When a drone's arms are folded for transport, each one must be held by its neighbour, and this part does the holding. It turns on an upright M3 bolt between two lugs 34 mm apart; the bolt's lock nut draws the lugs together for friction. The tube to be caught is 30 mm round, lies level at mid-height between the lugs, and crosses square to the part 51 mm from the bolt.

Out of use, the part swings back and lies along its own arm, whose side is 15.5 mm from the bolt's line. It should hold on a farm track yet let go at about 30 N by hand, hundreds of times, in the cold and wet. We need 3,000 a year.

A snap fit has to bend many times, so I take unfilled PA6 rather than a stiffer filled grade. The part is a flat fork 5.5 mm thick, moulded lying down. It needs little room when it lies along the arm.

The jaw has a 30 mm bore and a 27 mm mouth, so the tube spreads it by 3 mm on its way in and out. The ring round it is 5.2 mm deep. I expect about 30 N to release it, to be tested with damp and dry mouldings. The lips flare outward to guide the tube in.

At the other end an 8 mm barrel, 34 mm tall, fills the space between the lugs, which gives the lock nut something to squeeze. Its 3.1 mm bore comes from two core pins that meet in the middle. A window between barrel and jaw saves material and leaves two limbs that join them at top and bottom.

The model, in FreeCAD:

```python
"""Arm clip. The fork that swings out to hold the next arm when folded."""

import math
import FreeCAD as App
import Part
from FreeCAD import Vector

DRAFT = 0.6  # degrees, on mouldings
TUBE_D = 30
CLIP_REACH = 51
CLIP_L = 70
CLIP_T = 5.5
CLIP_H = 34
CLIP_BARREL = 8
CLIP_JAW = 5.2
CLIP_MOUTH = 27


def pin(d, a, b, draft=0.0):
    """A cylinder from a to b; with draft it narrows toward b."""
    a = Vector(*a)
    way = Vector(*b) - a
    less = way.Length * math.tan(math.radians(draft))
    if draft:
        return Part.makeCone(d / 2, d / 2 - less, way.Length, a, way)
    return Part.makeCylinder(d / 2, way.Length, a, way)


def disc(d, x):
    """A round plate as thick as the clip, centred at x."""
    return pin(d, (x, -CLIP_T / 2, 0), (x, CLIP_T / 2, 0))


def outline(points, corner=0.0):
    """A closed polygon in XZ as a plate as thick as the clip, with rounded corners."""
    corners = [Vector(x, -CLIP_T / 2, z) for x, z in points]
    face = Part.Face(Part.makePolygon(corners + corners[:1]))
    plate = face.extrude(Vector(0, CLIP_T, 0))
    if corner:
        plate = plate.makeFillet(corner, [e for e in plate.Edges if e.BoundBox.YLength > CLIP_T / 2])
    return plate


def both_sides(points):
    """Half an outline and its mirror image."""
    return points + [(x, -z) for x, z in reversed(points)]


def clip_pin(side, reach=CLIP_H / 2):
    """Half of the clip's bore, which widens from the middle."""
    return pin(3.1, (0, 0, 0), (0, 0, side * reach), -DRAFT)


h, jaw = CLIP_H / 2, TUBE_D / 2 + CLIP_JAW

clip = outline(both_sides([(0, h), (8, h), (24, h - 6), (CLIP_REACH - 10, h - 4)]))
clip = clip.fuse(disc(2 * jaw, CLIP_REACH))
clip = clip.fuse(outline(both_sides([(CLIP_REACH + 6, CLIP_MOUTH / 2 + CLIP_JAW - 1), (CLIP_L - 1, jaw), (CLIP_L, jaw - 3)])))
clip = clip.removeSplitter()
clip = clip.cut(disc(TUBE_D, CLIP_REACH))
clip = clip.cut(outline(both_sides([(CLIP_REACH, CLIP_MOUTH / 2), (CLIP_REACH + 9, CLIP_MOUTH / 2), (CLIP_L, jaw - 3), (CLIP_L + 3, jaw - 3)])))
clip = clip.cut(outline(both_sides([(6, h - 3.5), (24, h - 10), (CLIP_REACH - jaw - 0.5, h - 10)]), corner=2))
clip = clip.fuse(pin(CLIP_BARREL, (0, 0, -h), (0, 0, h))).removeSplitter()
for side in (1, -1):
    clip = clip.cut(clip_pin(side))

result = clip.removeSplitter()
Part.show(result)
```
